We need the shaft that passes the drive from a bevel wheel to the ring gear on a robot's last axis.

Levels run along the shaft from the lower edge of the ring gear. That gear has 87 teeth of module 1, is 10 mm wide, and its axis is 52 mm away. The ratio between the two must be about 5:1.

Two ball bearings, 10 x 22 x 6, sit at levels 14 to 20 and 73 to 79. They are pressed on by their inner rings, the upper one from the top. The bevel wheel has a 10 mm bore from level 79 to 92.6 and is held by a 3 mm cross pin at level 84.

Peak torque is 5.5 N·m, in both directions, at up to 1140 rpm. Backlash shows directly at the welding wire, so the mesh is set to 0.04 mm and the teeth must run true within that. The gears run in grease. 300 a year.

Centre distance and module give 2 x 52 - 87 = 17 teeth, a ratio of 5.12. A separate pinion on a 10 mm shaft would add a fit and its runout, so teeth and shaft are one piece.

At the peak the tooth force is 5.5 / 0.0085 = 650 N. At the tooth root that is 650 / (10 x 1 x 0.303) = 215 MPa, reversing, so I use 16MnCr5 with case-hardened teeth. The blank is turned and the teeth are hobbed, 11 mm long, to cover the gear's full width.

Hardening moves the shaft a little. The journals are therefore ground last, with the shaft held on its pitch circle, so that the teeth run true to the bearings.

Above the teeth a 13 mm collar gives the lower bearing its shoulder. The journals are 10.01 mm, for a light press. Between them the shaft is relieved to 9.8 mm, so the lower bearing needs pressing only over the journals. The shaft ends at level 92, inside the wheel's bore.

CAD program (FreeCAD, mm):

```python
"""J6 pinion shaft. Z runs up along it, and level 0, the ring gear's lower edge, lies at z = -100."""

import math
import FreeCAD as App
import Part
from FreeCAD import Vector

Z = Vector(0, 0, 1)


def polar(r, angle):
    return Vector(r * math.cos(math.radians(angle)), r * math.sin(math.radians(angle)), 0)


J6_MODULE = 1
J6_PINION_TEETH = 17
J6_GEAR_TOP = -90
SLEEVE_SPAN = (-86, -21)
J6_BACKLASH = 0.02


def tooth_flank(module, teeth, backlash, steps=5):
    """(radius, half angle in degrees) from root to tip of a 20 degree involute tooth."""
    pitch = module * teeth / 2
    base, root, tip = pitch * math.cos(math.radians(20)), pitch - 1.25 * module, pitch + module

    def involute(r):
        a = math.acos(min(base / r, 1))
        return math.tan(a) - a

    half = (math.pi / 2 * module - backlash) / (2 * pitch) + involute(pitch)
    start = max(base, root)
    radii = [root] * (start > root) + [start + (tip - start) * k / (steps - 1) for k in range(steps)]
    return [(r, math.degrees(half - involute(r))) for r in radii]


def gear_outline(module, teeth, backlash):
    flank, edges = tooth_flank(module, teeth, backlash), []
    root, tip = flank[0][0], flank[-1][0]
    for k in range(teeth):
        middle, step = 360 * k / teeth, 360 / teeth
        rising = [polar(r, middle - a) for r, a in flank]
        falling = [polar(r, middle + a) for r, a in flank[::-1]]
        if len(flank) > 5:
            edges.append(Part.LineSegment(*rising[:2]).toShape())
        edges.append(Part.Arc(*rising[-5:][::2]).toShape())
        edges.append(Part.Arc(rising[-1], polar(tip, middle), falling[0]).toShape())
        edges.append(Part.Arc(*falling[:5][::2]).toShape())
        if len(flank) > 5:
            edges.append(Part.LineSegment(*falling[-2:]).toShape())
        edges.append(Part.Arc(falling[-1], polar(root, middle + step / 2), polar(root, middle + step - flank[0][1])).toShape())
    return Part.Face(Part.Wire(edges))


J6_PINION_SPAN = (J6_GEAR_TOP - 10, J6_GEAR_TOP + 1)
BEVEL_PINS = (18.7, 16)
JOURNAL = 10.01
PINION_STEPS = [(JOURNAL, SLEEVE_SPAN[0], SLEEVE_SPAN[0] + 7),
                (9.8, SLEEVE_SPAN[0] + 7, SLEEVE_SPAN[1] - 7),
                (JOURNAL, SLEEVE_SPAN[1] - 7, -8)]  # relieved between its journals
CHAMFER = 0.3

# Toothed end, its tips chamfered by a 45 degree cone
bottom, top = J6_PINION_SPAN
width = top - bottom
gear = gear_outline(J6_MODULE, J6_PINION_TEETH, J6_BACKLASH).extrude(Vector(0, 0, width))
gear.translate(Vector(0, 0, bottom))
tip_radius = J6_MODULE * (J6_PINION_TEETH + 2) / 2
cone = Part.makeCone(tip_radius - CHAMFER, tip_radius - CHAMFER + width, width, Vector(0, 0, bottom))
cone.rotate(Vector(0, 0, 0), Z, 180 / J6_PINION_TEETH)  # seam in a tooth gap
gear = gear.common(cone)

# Stepped shaft above the teeth
steps = [(13, top, SLEEVE_SPAN[0])] + PINION_STEPS
outside = [(d / 2, z) for d, a, b in steps for z in (a, b)]
r, end = outside.pop()
profile = [(0, top)] + outside + [(r, end - CHAMFER), (r - CHAMFER, end), (0, end), (0, top)]
shaft = Part.Face(Part.makePolygon([Vector(0, r, z) for r, z in profile])).revolve(Vector(0, 0, 0), Z, 360)

# Reamed cross hole for the bevel gear's pin
pin_hole = Part.makeCylinder(3 / 2, 2 * 5.5, Vector(-5.5, 0, -BEVEL_PINS[1]), Vector(1, 0, 0))

result = gear.fuse(shaft).removeSplitter().cut(pin_hole)
Part.show(result)
```
